The rear cover of a robot's large joint needs a seal against dust and splashing water, IP54. It is opened for service, and the seal should stay in place then.

The housing is a round barrel, 180 mm outside and 168 mm inside, cut off at 20° to square. Its edge is thus a flat elliptical ring: 191.6 × 180 mm outside, 178.8 × 168 mm inside. The cover has a 3 mm wall, flush with the barrel's outside. It is screwed down onto fixed stops that hold it 2 mm above the edge all round, whatever the seal does. Ribs on the cover dip into the barrel, 0.5 mm from its inner wall.

The cover is a plastic moulding on only four screws, so the seal must not push hard. Two joints in each arm have it: 800 a year.

A soft, flat seal suits a light cover on four screws, so I use closed-cell foam, 3 mm thick. The stops squeeze it to 2 mm, by a third: enough to follow an uneven moulding without bowing it. Closed cells keep splashes from soaking through.

The inside follows the barrel's wall, 178.8 × 168 mm, so the foam stays clear of the cover's ribs. The outside is 190.1 × 178.6 mm, which keeps it about 0.7 mm back from the visible edge. The ring is 5.3 mm wide at its narrowest. The cover's wall bears on the outer 2.3 mm of that, and the rest gives the adhesive its hold on the housing.

It is cut flat from self-adhesive sheet with a steel-rule die. The adhesive side goes on the housing, so the gasket stays there when the cover comes off.

CAD program (CadQuery, mm):

```python
"""Shoulder cap gasket."""

import math
import cadquery as cq

SLANT = 20  # of every cap's seam
GASKET = 3
SHOULDER = dict(d=180, wall=6)


def gasket_radii(d, wall):
    """Half axes of the gasket's outside and inside."""
    return [(r / math.cos(math.radians(SLANT)), r) for r in (d / 2 - 0.7, d / 2 - wall)]


outside, inside = gasket_radii(**SHOULDER)
gasket = cq.Workplane("XY").ellipse(*outside).ellipse(*inside).extrude(GASKET)

result = gasket
```
